A thin-skinned, tapered drone arm needs something inside to keep it round and to hold the motor's lead in the middle. This one is for the station nearest the hub; we fit 72 a year.

Zero is its face toward the hub, on the arm's axis. The bore there has a radius of 94.9 mm and loses 0.03 mm with each millimetre outward. At top and bottom a strap 30 mm wide stands 0.7 mm proud of the bore.

The lead is 21 mm thick and already has its plug on, 36 mm across, when the part is slid over it from the hub end. It weighs about half a kilo per station. At full load the bent skin presses in with roughly 20 N from above and below. The arm is drained, but damp.

The loads are small, so the aim is a light ring that fits a cone. Printed PA12 gives the taper, rim and eye in one piece without a tool, and damp does not corrode it.

The rim is 16 mm wide and 2 mm thick, and follows the bore with 0.15 mm left for an elastic adhesive. A 2 mm web joins it to the eye, and six 46 mm holes lighten the web.

The eye is 40 mm across, so the 36 mm plug passes with 2 mm all round. But the lead itself is only 21 mm thick, so in the bare eye it lies 9.5 mm below the middle and can knock about in flight. A bush therefore fills the eye: printed PA12 in two halves, 22 mm bore, 39.8 mm outside and 10 mm long, with the bore's edges chamfered 1 mm. It is glued into the eye round the lead once the plug is through, before the rib is pushed into the arm, and leaves the lead 0.5 mm of play all round. The halves are printed as pieces of their own, since the eye must stay open until the plug is through; the model below is the rib alone. The eye's neck is 10 mm long with 1 mm chamfers, to spare the lead's jacket as the rib is slid on. Two notches, 32 mm wide and 5 mm deep, clear the straps at top and bottom.

The model, in FreeCAD:

```python
"""Inner rib."""

import math
import FreeCAD as App
import Part
from FreeCAD import Vector

MOTOR_R = 2150
RISE = 14.5  # of the arms
HUB_R = 245  # to the faces that the arms are bolted on
FLANGE_T, ROOT_FILLET = 8, 4  # the skin begins past the fillet at the foot of the flange's spigot
ROOT_X = HUB_R + FLANGE_T + ROOT_FILLET
ROOT_D, TIP_D = 222, 106  # of the cone, at the flange and at the motor
SKIN = 1
SEAM_STRAP_W = 30
RIBS_X = (750, 1200, 1650)
RIB_W, RIB_T, RIB_GLUE = 16, 2, 0.15
RIB_NOTCH = (5, SEAM_STRAP_W + 2)  # depth and width, over each seam strap
PLUG_WAY = 40  # in seat and ribs, for the plug of the arm's lead; a split bush then fills the rib's eye round the lead


def half_section(points):
    """The face between (radius, z) points, to revolve about Z."""
    corners = [Vector(r, 0, z) for r, z in points]
    return Part.Face(Part.makePolygon(corners + corners[:1]))


ARM_WAY = Vector(math.cos(math.radians(RISE)), 0, math.sin(math.radians(RISE)))


def arm_radius(x):
    return (ROOT_D + (TIP_D - ROOT_D) * (x - ROOT_X) / (MOTOR_R - ROOT_X)) / 2


TAPER = (ROOT_D - TIP_D) / 2 / (MOTOR_R - ROOT_X) * ARM_WAY.x  # radius lost for each mm along the axis


def make_arm_rib(x):
    """Holds the skin round; it is slid over the arm's lead, which it carries in its eye"""
    rim = arm_radius(x) - SKIN - RIB_GLUE
    narrow, eye = rim - RIB_W * TAPER, PLUG_WAY / 2
    section = half_section([(eye + 1, 0), (rim, 0), (narrow, RIB_W), (narrow - RIB_T, RIB_W), (narrow - RIB_T, RIB_T), (eye + 3, RIB_T), (eye + 3, 10), (eye + 1, 10), (eye, 9), (eye, 1)])
    rib = section.revolve(Vector(0, 0, 0), Vector(0, 0, 1), 360)
    cuts = []
    for i in range(6):
        angle = math.radians(60 * i)
        centre = Vector(math.cos(angle), math.sin(angle), 0) * ((rim + eye) / 2)
        cuts.append(Part.makeCylinder((rim + eye) / 5, RIB_T + 2, centre - Vector(0, 0, 1)))
    depth, width = RIB_NOTCH
    for y in (rim, -rim):
        cuts.append(Part.makeBox(width, 2 * depth, RIB_W + 2, Vector(-width / 2, y - depth, -1)))
    return rib.cut(cuts).removeSplitter()


result = make_arm_rib(RIBS_X[0])
Part.show(result)
```
